Under a drone run two 12 mm laminate rails with 1.5 mm walls, and everything carried there is tied to them by one kind of clamp at twelve places. Measured from the rail's axis, each attachment has an M3 screw 15 mm to the side and square to the rail. On one side a flat plate, a nut or a screw's head bears 8.5 mm from the axis; opposite it a nut, post or spacer bears 0.3 mm from the axis, still on the same side of the rail's middle. At some places the whole arrangement is upside down. Four of the clamps hang the payload of 4.8 kg, so a 2 g landing puts about 24 N on each. They must not slip along the rail or crush it, but must slide when loosened. With twelve to an aircraft, 36,000 are used a year.

One screw should do both jobs: fasten the attachment and grip the rail. So the clamp is a split ring with two lugs, and the attachment's own M3 screw passes through both and draws the slit shut.

At 36,000 a year it is moulded, and glass-filled nylon is kinder to a thin laminate rail than metal would be. The ring is 2.5 mm thick round the 12 mm bore and 10 mm wide. The lugs are 3.5 mm thick each with a 1.2 mm slit between them, which together fill the 8.2 mm between the two bearing faces. The slit lies to one side of the rail's axis, so the outer lug's face is level with the ring's top and a plate lies flat on both.

The 24 N acts 15 mm from the rail and tries to turn the clamp with 0.36 N m, which the grip has to hold. The piece is symmetrical along the rail, so it also works upside down.

CAD program (CadQuery, mm):

```python
"""Rail clamp. The rail runs along z. One screw through both lugs draws the slit shut."""

import cadquery as cq

CLEAR = {2.5: 2.7, 3: 3.2, 4: 4.1}
BORE_DRAFT = 0.55
RAIL_D = 12
RAIL_Z = -102
RAIL_CLAMP_R, RAIL_CLAMP_W, RAIL_LUG, RAIL_LUG_END, RAIL_LUG_T, RAIL_SLIT = 8.5, 10, 15, 19.5, 3.5, 1.2
LUG_TOP = RAIL_Z + RAIL_CLAMP_R
LUG_LOW = LUG_TOP - 2 * RAIL_LUG_T - RAIL_SLIT

low, slit = LUG_LOW - RAIL_Z, RAIL_CLAMP_R - RAIL_LUG_T

profile = (
    cq.Sketch()
    .arc((0, RAIL_CLAMP_R), (-RAIL_CLAMP_R, 0), ((RAIL_CLAMP_R**2 - low**2) ** 0.5, low))
    .segment((RAIL_LUG_END, low))
    .segment((RAIL_LUG_END, RAIL_CLAMP_R))
    .close()
    .assemble()
    .vertices("not <X")
    .fillet(1)
)

slot = (
    cq.Workplane("YZ")
    .polyline([
        (slit - RAIL_SLIT, 0),
        (slit, 0),
        (slit + 0.1, RAIL_CLAMP_W / 2),
        (slit - RAIL_SLIT - 0.1, RAIL_CLAMP_W / 2),
    ])
    .close()
    .extrude(RAIL_LUG_END + 1)
)

rail = cq.Workplane("XY").circle(RAIL_D / 2).extrude(RAIL_CLAMP_W, both=True)

screw = (
    cq.Workplane("XZ", origin=(RAIL_LUG, RAIL_CLAMP_R, 0))
    .circle(CLEAR[3] / 2)
    .extrude(LUG_TOP - LUG_LOW)
)

result = (
    cq.Workplane("XY")
    .placeSketch(profile)
    .extrude(RAIL_CLAMP_W / 2, taper=BORE_DRAFT)
    .cut(slot)
    .mirror("XY", union=True)
    .cut(rail)
    .cut(screw)
)
```
